A drone's motor controller loses up to 38 W in a one-minute climb and needs cooling from above. Datum: centre of the contact face, y fore and aft.
- Heat comes through soft pads from two rows of transistors, each 109 mm long and 8 mm deep, centred at y ±24, and from a strip of the board along y 0.
- M3 screws come up through the board at (±27, ±10).
- Spacers with M3 studs 4 mm long screw in from above at (±15.25, ±15.25). No stud may reach the contact face, because the board below is live.
- Cables rise beyond y ±31.7, and another board hangs 14.5 mm above the contact face.
- Air flows fore and aft in flight; ambient up to 40 °C.
- One per drone, 400 a year.

Air along y and heat along x suit a finned profile with its fins fore and aft. Sawing it from an extruded bar of 6063-T6 saves milling twenty thin fins in every piece, though the section needs its own die.

The piece is 109 mm wide and 57 mm long, so it just covers both transistor rows and stays clear of the cables. The base is 1.6 mm thick. The fins are 1 mm thick and reach 10.5 mm, well under the board above.

Twenty fins and the base between them give about 0.025 m². If moving air takes 30 W/m²K, 38 W raises the sink by about 50 K. That has to be measured in flight.

A 1.6 mm base is too thin for threads. Four ribs, 6 mm wide and 4.5 mm high, run along the profile under the screw positions, and the M3 holes are tapped through them. A 4 mm stud ends 0.5 mm short of the contact face.

The part in FreeCAD (millimetres):

```python
"""Heat sink. Its fins run fore and aft, with the air that flies through the frame."""

import FreeCAD as App
import Part
from FreeCAD import Vector

ESC_SCREW_X = 27
ESC_SCREW_Y = 10
STACK_SQUARE = 30.5
SINK_W = 109
SINK_L = 57
SINK_H = 10.5
SINK_BASE_T = 1.6
SINK_FIN_T = 1
SINK_RIB_W = 6
SINK_RIB_H = 4.5
SINK_FIN_X = (2, 6, 10, 21, 34, 38, 42, 46, 50, 54)  # and their mirror images


def four(x, y):
    """A point and its mirror images."""
    return [(x, -y), (-x, -y), (-x, y), (x, y)]


STACK_HOLES = four(STACK_SQUARE / 2, STACK_SQUARE / 2)
ESC_HOLES = four(ESC_SCREW_X, ESC_SCREW_Y)


def bar(x, width, height):
    """A bar over the full length of the sink, centred on x."""
    return Part.makeBox(width, SINK_L, height, Vector(x - width / 2, -SINK_L / 2, 0))


base = bar(0, SINK_W, SINK_BASE_T)
fins = [bar(side * x, SINK_FIN_T, SINK_H) for x in SINK_FIN_X for side in (-1, 1)]
ribs = [bar(side * x, SINK_RIB_W, SINK_RIB_H) for x in (STACK_SQUARE / 2, ESC_SCREW_X) for side in (-1, 1)]
part = base.multiFuse(fins + ribs).removeSplitter()

holes = [Part.makeCylinder(3 / 2, SINK_H + 2, Vector(x, y, -1)) for x, y in ESC_HOLES + STACK_HOLES]
part = part.cut(Part.makeCompound(holes))

result = part
Part.show(result)
```
